A dome antenna for wireless LAN, 178 mm in diameter and 0.9 kg, has to stand level in front of a vehicle's upright shoulder panel. The panel is 3 mm sheet with two M6 nuts on its back, 206 mm apart on a level line; that line and the panel's face are the datums. The antenna is held by a central M16 stud, 20 mm long, with a nut from below. Its lead enters the panel through a grommet 106 mm below the line, midway between the screws. Expect rain, salt air and jolts of several g. The workshop should be able to remove the antenna without taking off the panel. With the spare positions, 160 a year are needed.

I make it as one laser-cut and bent piece of 4 mm S355: a strap with two feet, and a shelf that folds outward from its middle. Bare S355 would rust in the salt air, so the cut edges are broken by 0.2 to 0.5 mm before bending, and the bent piece is painted all over.

The shelf's hole is 100 mm from the panel. The dome has a radius of 89 mm, so 11 mm remain behind it. The shelf is 60 mm wide and goes on 25 mm past the hole's centre, which gives the M16 nut a full seat. Four millimetres of plate also leave 16 mm of the stud for the nut.

In a jolt of 5 g the antenna weighs 44 N, and about 85 mm from the bend that gives only 23 MPa. The strap is 44 mm high and stands 15 mm off the panel between its feet. The screws are outside the dome's edge, so a key reaches them straight from the front with the antenna in place. The feet have corners of 10 mm radius.

The model, in FreeCAD:

```python
"""Antenna bracket."""

import FreeCAD as App
import Part
from FreeCAD import Vector
from math import atan2, tan

BRACKET_SCREWS = 206
BRACKET_SHELF = 58
BRACKET_STAND = 15
ANTENNA_OUT = 100
BRACKET_T, BRACKET_H, BRACKET_RISER, BRACKET_STEPS = 4, 44, 60, (60, 85, 118)
CLEAR = {3: 3.4, 4: 4.5, 5: 5.5, 6: 6.6, 8: 9, 10: 11, 12: 13.5, 16: 17.5, 20: 22, 24: 26}


def bore(diameter, depth, surface, down):
    """A plain hole from the surface down."""
    return Part.makeCylinder(diameter / 2, depth, surface, down)


def prism(points, along):
    return Part.Face(Part.makePolygon([*points, points[0]])).extrude(along)


def bend(shape, radius, *centers):
    """Round the edges that have their middles at the given points."""
    edges = [e for e in shape.Edges if any(e.CenterOfMass.distanceToPoint(c) < 0.01 for c in centers)]
    return shape.makeFillet(radius, edges)


def both(*half):
    """A right half outline and its left twin."""
    return [*half, *((-x, z) for x, z in half[::-1])]


half, riser = BRACKET_H / 2, BRACKET_RISER / 2
crown, heel, toe = BRACKET_STEPS
inner, outer = 2 * BRACKET_T, 3 * BRACKET_T  # bend radii
top = BRACKET_STAND + BRACKET_T
miter = BRACKET_T * tan(atan2(BRACKET_STAND, heel - crown) / 2)

# Middle and legs
outline = both(
    (crown, BRACKET_STAND), (heel, 0), (toe, 0),
    (toe, BRACKET_T), (heel + miter, BRACKET_T), (crown + miter, top),
)
legs = prism([Vector(x, -half, z) for x, z in outline], Vector(0, BRACKET_H, 0))
legs = bend(legs, inner, *[Vector(x, 0, z) for x, z in both((crown, BRACKET_STAND), (heel + miter, BRACKET_T))])
legs = bend(legs, outer, *[Vector(x, 0, z) for x, z in both((crown + miter, top), (heel, 0))])

# Shelf and antenna flange
back, tip = BRACKET_SHELF - BRACKET_T, BRACKET_STAND + ANTENNA_OUT + 10
section = [
    (half, BRACKET_STAND), (BRACKET_SHELF, BRACKET_STAND), (BRACKET_SHELF, tip),
    (back, tip), (back, top), (half, top),
]
shelf = prism([Vector(-riser, y, z) for y, z in section], Vector(BRACKET_RISER, 0, 0))
shelf = bend(shelf, outer, Vector(0, BRACKET_SHELF, BRACKET_STAND))
shelf = bend(shelf, inner, Vector(0, back, top))

bracket = legs.fuse(shelf).removeSplitter()
corners = [Vector(x, y, BRACKET_T / 2) for x in (-toe, toe) for y in (-half, half)]
bracket = bend(bracket, 10, *corners)

for x in (-BRACKET_SCREWS / 2, BRACKET_SCREWS / 2):
    bracket = bracket.cut(bore(CLEAR[6], BRACKET_T, Vector(x, 0, BRACKET_T), Vector(0, 0, -1)))
bracket = bracket.cut(bore(CLEAR[16], BRACKET_T, Vector(0, BRACKET_SHELF, ANTENNA_OUT), Vector(0, -1, 0)))

result = bracket
Part.show(result)
```
